This gear turns a toy motor's drive through a right angle and passes it on. It needs 3.8 to 1 from the pinion and 1 to 3.5 to the next wheel.

The datum is where its axis crosses the motor's; left and right are along its own axis.
- Motor pinion: 10 teeth, module 0.5, 20 degrees, shift +0.1, tip radius 3.05 mm. It lies 8.2 to 13.2 mm in front.
- Next wheel: 42 teeth, module 0.5, shift -0.3, on a parallel shaft 13.5 mm behind. It spans 1.6 mm left to 1.4 mm right.
- A 5.2 mm hub and sleeve on that shaft, from 1.4 mm right outward.
- Steel-pin journal, 3.5 mm, with a collar face 3.9 mm left.
- Bearing face 8.5 mm right, and a case rib behind the pinion mesh, 5.45 mm right.
- The kit's slow build uses the same gear. It then runs loose on a steel hexagon shaft, 3.46 mm over the corners, with a gear's hub in the collar's place. The next wheel has the same teeth but spans 1.7 to 3.7 mm left.

It runs greased at 1,840 rpm. A stalled motor gives 2.5 mN m. 30,000 a year.

The ratios set 38 crown teeth and a 12-tooth spur. Both are moulded in one piece of acetal, which runs well on steel and, greased, on itself.

The crown teeth lie between radii 9.3 and 10.5 mm and reach 0.95 mm into the pinion. Their flanks follow the rack that rolls on the pinion at each radius, so they open outward. The disc is 10.6 mm in radius, which clears the sleeve on the next shaft by 0.3 mm. Its back stands 0.05 mm from the case rib, so the mesh cannot push it away.

The spur has a +0.3 shift. This avoids undercut at 12 teeth and, with the wheel's -0.3, keeps the 13.5 mm centres. At stall, before losses, its teeth carry 2.5 x 3.8 / 3 = 3.2 N over 3 mm of face, or over 2 mm in the slow build. The spur reaches 3.8 mm left, to cover the slow build's wheel as well.

The bore is 3.65 mm for free running. A 6 mm hub on the back ends 0.05 mm from the bearing, and the spur ends 0.1 mm from the collar.

CAD program (build123d, mm):

```python
"""Crown gear."""

from functools import cache
from math import acos, cos, degrees, pi, radians, sin, tan
from build123d import *

LEFT, RIGHT = -1, 1
SIDES = (LEFT, RIGHT)
DRAFT = 1
LEAD_IN = 0.3
FLOAT = 0.2  # end float and running play
MODULE, PRESSURE, SHIFT, PINION_SHIFT, BACKLASH = 0.5, 20, 0.3, 0.1, 0.04
PINION_TEETH = 10
CROWN_TEETH = 38
SMALL_TEETH = 12
CROWN_RATIO = CROWN_TEETH / PINION_TEETH
CROWN_INNER_R, CROWN_OUTER_R, CROWN_TIP_Y, CROWN_ROOT_Y, CROWN_BACKLASH = 9.3, 10.5, 2.1, 3.2, 0.11
CROWN_BACK_Y, CROWN_WEB, CROWN_BOSS_D, CROWN_BOSS = 5.4, 1.4, 7.6, 3
OUTPUT_HUB = 4.5
RUNNING_BORE = 3.65
BEARING_IN = 8.5
EYELET_FLANGE_D = 6
THRUST_PLAY = 0.05
GEAR_END_Y = BEARING_IN - FLOAT / 2  # where the stack on each shaft ends
SMALL_END_Y = OUTPUT_HUB + FLOAT / 2 - GEAR_END_Y


def polar(r, angle):
    return r * cos(radians(angle)), r * sin(radians(angle))


def slope(high, angle=DRAFT):
    return abs(high) * tan(radians(angle))


O, STANDING = [(0, 0)], (Align.CENTER, Align.CENTER, Align.MIN)


def post(places, d, z0, z1, taper=DRAFT, mode=Mode.ADD):
    """Round bosses or cored pockets, d across at z0 and narrowing toward z1."""
    high = abs(z1 - z0)
    with Locations([Location((*place, z0), (0 if z1 > z0 else 180, 0, 0)) for place in places]):
        if taper:
            Cone(d / 2, d / 2 - slope(high, taper), high, align=STANDING, mode=mode)
        else:
            Cylinder(d / 2, high, align=STANDING, mode=mode)


def bore(places, d, z0, z1):
    """Straight pin holes."""
    post(places, d, z0, z1, 0, Mode.SUBTRACT)


def lead_in(places, d, z, way):
    """Chamfers at the mouths of holes that run from z up (1) or down (-1)."""
    post(places, d + 2 * LEAD_IN, z, z + way * 1.5 * LEAD_IN, 45, Mode.SUBTRACT)


def outline(corners, plane=Plane.XY):
    """A polygon through (x, y) or (x, y, corner radius)."""
    anticlockwise = sum(a[0] * b[1] - a[1] * b[0] for a, b in zip(corners, [*corners[1:], corners[0]])) > 0
    with BuildSketch() as shape:
        Polygon(*(c[:2] for c in (corners if anticlockwise else corners[::-1])), align=None)
        for x, y, r in (c for c in corners if len(c) == 3):
            fillet(shape.vertices().sort_by_distance((x, y, 0))[0], r)
    return plane * shape.face()


def base_radius(teeth):
    return MODULE * teeth / 2 * cos(radians(PRESSURE))


def half_tooth(teeth, shift, r):
    """Half the angle, in radians, that an involute tooth takes up at radius r."""
    pressure, here = radians(PRESSURE), acos(min(base_radius(teeth) / r, 1))
    thick = MODULE * (pi / 2 + 2 * shift * tan(pressure)) - BACKLASH
    return thick / (MODULE * teeth) + tan(pressure) - pressure - tan(here) + here


def gear_outline(teeth, shift, z=0):
    """Involute teeth, the first on +x."""
    pitch_r, base_r = MODULE * teeth / 2, base_radius(teeth)
    root_r, tip_r = pitch_r - MODULE * (1.25 - shift), pitch_r + MODULE * (1 + shift)

    def flank(r, centre, side):
        return polar(r, centre + side * degrees(half_tooth(teeth, shift, r)))

    low_r, step = max(root_r, base_r), 360 / teeth
    radii = [low_r + (tip_r - low_r) * f for f in (0, 0.2, 0.55, 1)]
    with BuildSketch(Plane.XY.offset(z)) as shape:
        with BuildLine():
            for centre in (k * step for k in range(teeth)):
                for side in SIDES:
                    Spline([flank(r, centre, side) for r in radii])
                    if root_r < base_r:
                        Line(flank(root_r, centre, side), flank(base_r, centre, side))
                ThreePointArc(flank(tip_r, centre, -1), polar(tip_r, centre), flank(tip_r, centre, 1))
                ThreePointArc(flank(root_r, centre, 1), polar(root_r, centre + step / 2), flank(root_r, centre + step, -1))
        make_face()
    return shape.sketch


def crown_tooth(r):
    """A crown tooth's section at radius r: that of the rack which rolls on the pinion there, so that its flanks open outward."""
    rolling = r / CROWN_RATIO
    lean = tan(acos(base_radius(PINION_TEETH) / rolling))
    half = pi * r / CROWN_TEETH - rolling * half_tooth(PINION_TEETH, PINION_SHIFT, rolling) - CROWN_BACKLASH / 2
    flank = [(half + (y - rolling) * lean, CROWN_BACK_Y - y) for y in (CROWN_ROOT_Y, CROWN_TIP_Y)]
    return outline([*flank, *((-x, z) for x, z in reversed(flank))], Plane.YZ.offset(r))


@cache
def make_crown_gear():
    """z toward the left side from the back of the disc."""
    root, hub, end = CROWN_BACK_Y - CROWN_ROOT_Y, CROWN_BACK_Y - BEARING_IN + THRUST_PLAY, CROWN_BACK_Y - SMALL_END_Y
    with BuildPart() as crown:
        post(O, 2 * CROWN_OUTER_R + FLOAT, 0, root)
        post(O, 2 * CROWN_INNER_R - FLOAT, root, CROWN_WEB, mode=Mode.SUBTRACT)
        tooth = loft([crown_tooth(CROWN_INNER_R), crown_tooth(CROWN_OUTER_R)], ruled=True, mode=Mode.PRIVATE)
        with PolarLocations(0, CROWN_TEETH):
            add(tooth)
        post(O, CROWN_BOSS_D, CROWN_WEB, CROWN_BOSS)
        extrude(gear_outline(SMALL_TEETH, SHIFT, CROWN_BOSS), end - CROWN_BOSS)
        post(O, EYELET_FLANGE_D, 0, hub)
        bore(O, RUNNING_BORE, hub, end)
        lead_in(O, RUNNING_BORE, hub, 1)
    return crown.part


result = make_crown_gear()
```
